- Purpose: anchor for an M10 swivel eye, by which a dead car-carrying robot is towed.
- Datum: robot's centre line (x) and ground (z).
- Below it lies a welded steel caster plate, top at z 117, ending at x 460. Countersunk screw heads in that plate leave a strip 58 mm wide.
- Outside it stands a thin side wall, inner face at x 498, with a 14 mm hole for the eye at z 127. The wall must carry none of the pull.
- Above it, under a sloping cover, a screw tab leaves free height up to z 147, and the tip of its screw up to z 144.
- Pull: 2.2 kN in any horizontal direction, acting at x 525.
- Used rarely, outdoors, after years of damp.
- Quantity: 40 a year.

The pull acts 65 mm beyond the edge of the caster plate, so the lug is a short cantilever. A block of S355 flat bar, 30 × 20 mm, sees 2.2 kN × 65 mm = 143 N m sideways. On a section modulus of 3,000 mm³ that is 48 MPa.

Besides the thread, sawing to 68 mm is the only shaping. About 30 mm of that lies on the caster plate for the welds. The outer end stops 0.5 mm short of the wall, to keep the wall unloaded. A 14 mm hole in the wall defeats this: the eye's collar cannot pass it, and stops on the wall. Tightened, the eye loads the wall; left loose, a side pull puts 2.2 kN × 27.5 mm = 61 N m on the bare M10 shank, about 970 MPa, which bends it. The wall's designer is therefore asked to open the hole to 32 mm, for an eye whose collar, 25 to 30 mm across, is tightened against the lug itself. There the same pull draws the thread with at most 61 N m / 12.5 mm = 4.9 kN, about 84 MPa. At 30 mm wide the block fits between the screw heads.

At 20 mm high, the block puts its centre line at z 127, level with the wall's hole. The M10 thread is 22 mm deep, more than twice its diameter. Its drilled hole ends before the edge of the caster plate, so the most stressed section is solid. Left open to the damp, it would rust over the years and keep the eye out. So it is greased and closed with a plastic M10 screw plug, which comes out before the eye goes in.

CAD program (FreeCAD, mm):

```python
"""Tow lug, welded on the caster plate; a swivel eye is screwed into it through the side wall. The origin is the middle of its outer end, which lies at x 497.5 and z 127 on the robot"""

import FreeCAD as App
import Part
from FreeCAD import Vector
from math import radians, tan

PITCH = {3: 0.5, 4: 0.7, 5: 0.8, 6: 1, 8: 1.25, 10: 1.5, 12: 1}  # ISO metric; M12 is a fine thread
DRILL_POINT = 140
TOW_LUG = (68, 30, 20)
X = Vector(1, 0, 0)


def drill(part, points, way, d, depth, point=False):
    """Holes from the points along way; point leaves the drill's cone."""
    for p in points:
        part = part.cut(Part.makeCylinder(d / 2, depth, p, way))
        if point:
            part = part.cut(Part.makeCone(d / 2, 0, d / 2 / tan(radians(DRILL_POINT / 2)), p + way * depth, way))
    return part


def tap_drill(m):
    return round(m - PITCH[m] + 0.01, 1)


def tap(part, points, way, m, depth, blind=True):
    """Tapped holes; a blind one is drilled two pitches deeper."""
    part = drill(part, points, way, m, depth)
    if blind:
        part = drill(part, points, way, tap_drill(m), depth + 2 * PITCH[m], point=True)
    return part


length, width, height = TOW_LUG
part = Part.makeBox(length, width, height, Vector(-length, -width / 2, -height / 2))
part = tap(part, [Vector(0, 0, 0)], -X, 10, 22)  # greased, and closed with a plastic screw plug until the eye is needed

result = part.removeSplitter()
Part.show(result)
```
